- One of two horizontal bars along which a TV mount's screen rails slide. The upper one carries the screen.
- Datum: mid-length.
- Rails: openings 15.6 mm deep and 33 high, lined with plastic. The screen's hole lines may be 600 mm apart, and each rail reaches 15.2 mm beyond its line.
- Centre bracket: a steel flange lies on one narrow face, with 6 mm holes for M5 screws, 35 mm each side of the middle. The flange must seat flat.
- At each end a 3.5 mm tapping screw, with a 6.6 mm head, goes in from behind into a plastic plug and stops the rail.
- Load: 200 N down at each rail, up to 300 mm out.
- 60,000 a year; upper and lower should be the same part.

Rectangular stock tube slides well and is stiff upright: 30 x 15 x 1.5 mm S355, sawn to 658 mm. It leaves 0.6 mm of play in the depth of the rails' openings.

The worst section is at the flange screws. 200 N x 265 mm = 53 N m there, about 80 MPa with the holes taken off.

A wall of 1.5 mm holds less than two turns of M5 thread, so the bar takes rivet nuts. Their 7.2 mm holes are countersunk to 8.2 mm, so that the nuts lie flush and the flange seats.

Pilot holes of 2.8 mm in the rear wall, 320 mm each side of the middle, place the stop screws. Their heads start at 316.7 mm, just beyond a rail set for 600 mm. The hole pattern is symmetrical, so the same bar turned over serves below. The holes are drilled in a jig before powder coating.

CAD program (CadQuery, mm):

```python
"""Crossbar."""

import cadquery as cq

TUBE_WALL = 1.5
TUBE_R = 1.6
BAR_L = 658
BAR_H = 30
BAR_W = 15
BAR_SCREW_Y = 35
RIVET_NUT_D, RIVET_NUT_HEAD = 7.2, 8.2  # after powder the hole takes a body of 7, which swells to fill it
STOP_Y = 320
STOP_PILOT = 2.8
SIDES = (1, -1)


def tube(w, h, length):
    bore = (
        cq.Workplane("XY")
        .box(w - 2 * TUBE_WALL, length, h - 2 * TUBE_WALL)
        .edges("|Y")
        .fillet(TUBE_R - TUBE_WALL)
    )
    return cq.Workplane("XY").box(w, length, h).edges("|Y").fillet(TUBE_R).cut(bore)


bar = (
    tube(BAR_W, BAR_H, BAR_L)
    .copyWorkplane(cq.Workplane("XY", origin=(0, 0, BAR_H / 2)))
    .pushPoints([(0, side * BAR_SCREW_Y) for side in SIDES])
    .cskHole(RIVET_NUT_D, RIVET_NUT_HEAD, 90, depth=2 * TUBE_WALL)
)
stop_pilots = (
    cq.Workplane("YZ")
    .pushPoints([(side * STOP_Y, 0) for side in SIDES])
    .circle(STOP_PILOT / 2)
    .extrude(-BAR_W)
)

result = bar.cut(stop_pilots)
```
